- Keeps 30 balls of 8.731 mm apart in a double-row bearing, so that they never rub each other. It carries no shaft load.
- From the bearing's centre: ball centres at radius 26.75 mm, 4.05 mm above and below the middle plane, 24° apart in each row, the rows offset by 12°.
- Inside it: a ring of 46.5 mm diameter, with a groove for each row of balls and a middle land between the grooves. Outside it: a hollow sphere of 31.425 mm radius. It touches neither in running.
- The bearing's faces are 8.5 mm from the middle plane.
- For assembly it passes crosswise through a round mouth of 30.38 mm radius.
- Each ball is pushed in from its face over a shoulder that lifts it 0.87 mm outward. Once seated it must stay in, even with the outer ring swung aside.
- Grease, -20 to +80 °C, shaft speed 1,000 r/min.
- 200,000 a year, at low cost.

The balls have to snap in and stay, which suits a springy one-piece moulding: PA6-GF30.

A backbone between the rows carries 15 fingers toward each face. Each finger stands behind a ball of the other row, so the rows can nest. Pockets are 8.88 mm, for 0.15 mm of play. The fingers' outer walls, 0.9 mm thick at the tips, stand 8.0 mm apart, outside the ball's centre. A ball lifted over the shoulder springs each by about 0.2 mm; a seated one meets them after about 0.2 mm of lift. The snap force and strain are to be tested.

A sloping web joins each outer wall to the backbone. The 47.5 mm bore clears the inner ring by 0.5 mm, and the finger tips reach 30.1 mm from the centre, so they pass the mouth.

The mould parts in the middle plane. Pockets widen toward the faces and the inner and outer surfaces have 2.5° of draft, so every core draws straight out.

The model, in CadQuery:

```python
"""Cage."""

from math import radians, sqrt, tan
import cadquery as cq

BORE, OUTSIDE = 35, 72
BALL = 8.731  # 11/32 inch, bought sorted in size groups
PER_ROW = 15
STEP = 360 / PER_ROW
PITCH_R = (BORE + OUTSIDE) / 4
ROW = 4.05  # each row from the middle plane
UPPER, LOWER = 1, -1
STAGGER = {UPPER: 0, LOWER: STEP / 2}  # the lower row nests half a step further round
CAGE_BORE, CAGE_D = 47.5, 59.2  # at the backbone; the middle land centres the bore until the balls are in
CAGE_DRAFT = 2.5
TIP_Z, TIP_WALL = 6.9, 0.9
WEB_TOP, WEB_FOOT, WEB_BLEND = 5, 3.2, 1.5
POCKET, POCKET_DRAFT = BALL + 0.15, 0.5
SLOT = 8  # between two fingers' outer walls, which a ball springs apart as it rides over the shoulder


def pockets(row):
    """The rooms of one row of balls: round-bottomed bores in narrower radial slots, whose outer edges hold the balls in their groove.
    Both widen toward the face, so that their cores draw straight out."""
    half, seat, tip = SLOT / 2, POCKET / 2, TIP_Z - ROW
    flare = tip * tan(radians(POCKET_DRAFT))
    slot = (
        cq.Workplane("YZ")
        .moveTo(-half, 0)
        .threePointArc((0, -half), (half, 0))
        .lineTo(half + flare, tip)
        .lineTo(-half - flare, tip)
        .close()
        .extrude(BALL / 2, both=True)
    )
    bore = (
        cq.Workplane("XZ")
        .moveTo(0, -seat)
        .threePointArc((seat / sqrt(2), -seat / sqrt(2)), (seat, 0))
        .lineTo(seat + flare, tip)
        .lineTo(0, tip)
        .close()
        .revolve(360, (0, 0, 0), (0, 1, 0))
    )
    room = slot.union(bore).rotate((0, 0, 0), (1, 0, 0), 0 if row == UPPER else 180).val()
    return (
        cq.Workplane("XY", origin=(0, 0, row * ROW))
        .polarArray(PITCH_R, STAGGER[row], 360, PER_ROW)
        .eachpoint(lambda place: room.moved(place))
    )


def cage_ring():
    """The cage without its pockets."""
    slope = tan(radians(CAGE_DRAFT))
    tip_out = CAGE_D / 2 - TIP_Z * slope
    tip_in = tip_out - TIP_WALL
    web_top = (tip_in - (TIP_Z - WEB_TOP) * slope, WEB_TOP)
    web_foot = (CAGE_BORE / 2 + WEB_FOOT * slope, WEB_FOOT)
    upper = [(CAGE_D / 2, 0), (tip_out, TIP_Z), (tip_in, TIP_Z), web_top, web_foot, (CAGE_BORE / 2, 0)]
    lower = [(x, -z) for x, z in reversed(upper[1:-1])]
    return (
        cq.Workplane("XZ")
        .polyline(upper + lower)
        .close()
        .revolve(360, (0, 0, 0), (0, 1, 0))
        .edges("%CIRCLE")
        .filter(lambda e: 0 < round(abs(e.Center().z), 3) < TIP_Z)
        .fillet(WEB_BLEND)
    )


result = cage_ring().cut(pockets(UPPER)).cut(pockets(LOWER))
```
